The rotary table of a carving cell stands on a column of square steel tube, 330.2 mm across with 9.5 mm walls. Design the foot that is welded under it and bolted to the cell's floor plate.

Datum: the table's axis on the plate's top, x away from the robot. The plate is steel, 19 mm thick, and can be tapped except above a rib from x = 52 to 72; it ends at x = 172. Levelling nuts, 35 mm across their corners and 18 high, stand at (117, ±235). The column's lower weld runs all round outside.

Table, chuck and work weigh 185 kg, and the drive can twist with 1,500 N m. The table must not shift under cutting, and it is unbolted when the cell moves. Wood chips gather round it and are swept off. We need 40 a year.

A flat plate does the job: S235, 19 mm thick, laser-cut, with its edges broken by 0.5 mm for the hands that sweep there.

It is 416 mm square. That leaves a 43 mm rim round the column for weld and screws, and about 10 mm to the levelling nuts. At the front it overhangs the floor plate by 36 mm, so no screw can go there. Three M12 stand along each side instead, at x = −100, 20 and 140 and y = ±188, and two more behind at x = −186.

The side screws are countersunk flush, so chips sweep off. The countersinks are 6.7 mm deep and leave 12 mm of plate under the heads. The rear pair has plain holes for cap screws.

All eight are more than 0.18 m from the axis, so 1,500 N m puts about 1 kN on each. The middle has a 170 mm opening.

CAD program (OpenSCAD, mm):

```openscad
// Pedestal foot.

$fn = 96;

EDGE_BREAK = 0.5;
CLEARANCE = 13.5;  // M12, ISO 273

PLATE = 19.05;
PEDESTAL_FOOT = 416;
CORNER = 8;
PEDESTAL_BOLTS = [for (j = [-1, 1]) [-186, j * 160]];
PEDESTAL_SCREWS = [for (x = [-100, 20, 140], j = [-1, 1]) [x, j * 188]];
SUNK_HEAD = 26.9;  // ISO 10642 M12, flush
TABLE_SPIGOT = 170;
eps = 0.01;

// A rounded square plate with its outline chamfered on both faces.
module plate(size, corner, thickness, edge) {
    at = size / 2 - corner;
    hull()
        for (x = [-at, at], y = [-at, at])
            translate([x, y, 0]) {
                cylinder(r = corner - edge, h = thickness);
                translate([0, 0, edge])
                    cylinder(r = corner, h = thickness - 2 * edge);
            }
}

// A through hole with a 90 degree countersink at the top of the plate.
module countersunk_hole(d, head) {
    rotate_extrude()
        polygon([
            [0, -eps],
            [d / 2, -eps],
            [d / 2, PLATE - (head - d) / 2],
            [head / 2 + eps, PLATE + eps],
            [0, PLATE + eps]
        ]);
}

difference() {
    plate(PEDESTAL_FOOT, CORNER, PLATE, EDGE_BREAK);

    // drain
    translate([0, 0, -eps])
        cylinder(d = TABLE_SPIGOT, h = PLATE + 2 * eps, $fn = 360);

    // bolt holes
    for (s = PEDESTAL_BOLTS)
        translate([s.x, s.y, -eps])
            cylinder(d = CLEARANCE, h = PLATE + 2 * eps);

    for (s = PEDESTAL_SCREWS)
        translate([s.x, s.y, 0])
            countersunk_hole(CLEARANCE, SUNK_HEAD);
}
```
